The lifting head of a small dumper is kept level by a link plate on each side. This is the pivot that carries one link plate's pin.

Take the head plate's inner face as zero and measure outward. The head plate is 10 mm thick and can be cut to suit. The link plate is 15 mm thick, with its inner face at 68 mm, and swings through about 45°. Its pin is 25 mm in diameter, fixed in the link plate, and ends 0.5 mm past the head plate's inner face. There a 42 mm disc on the pin stops the link plate from moving out, so it needs a face to run on.

The pin runs in two wrapped bushes, 25 × 28 × 20 mm, and must be greased. The link pulls or pushes with up to 8 kN, at the middle of its plate. Mud and washing are normal. 1,200 a year, two to a machine.

The load acts 65 mm outside the head plate, so this is a short cantilever. A thick turned tube of S355, passed right through the plate, can be welded on both sides and gives the disc its face at the inner end. The inner weld must be faced flush afterwards: the tube's flat face is only 43 mm across, and a raised bead would catch the edge of the disc.

Outside diameter is 45 mm over a 28 mm bore for the bushes. Bending at the plate is 8 kN × 65.5 mm = 0.52 kN·m on 7,600 mm³, or 69 MPa. The 8.5 mm wall also holds an M6 thread for the grease nipple.

At 67.5 mm long, it stops 0.5 mm short of the link plate. A bush goes in at each end, as far apart as the tube allows, since the pin's load hangs outside both. That leaves a grease chamber about 26 mm long between them, and the nipple's thread enters it 34 mm from the inner end. Both ends of the bore have a lead-in, so that the thin bushes start straight.

CAD program (CadQuery, mm):

```python
"""Link boss."""

import cadquery as cq

LINK_Y = 105
PIN = 25
HEAD_Y = 37
LINK_NIPPLE = 34

outer = 45
bore = PIN + 3
length = LINK_Y - 0.5 - HEAD_Y
nipple = LINK_NIPPLE

a, b = bore / 2, outer / 2
tube = (
    cq.Workplane("XZ")
    .polyline([(a + 0.8, 0), (b - 1, 0), (b, 1), (b, length - 1), (b - 1, length), (a + 0.8, length), (a, length - 0.8), (a, 0.8)])
    .close()
    .revolve(360, (0, 0, 0), (0, 1, 0))
)
tube = tube.cut(cq.Workplane("YZ", origin=(0, 0, nipple)).circle(6 / 2).extrude(outer))

result = tube
```
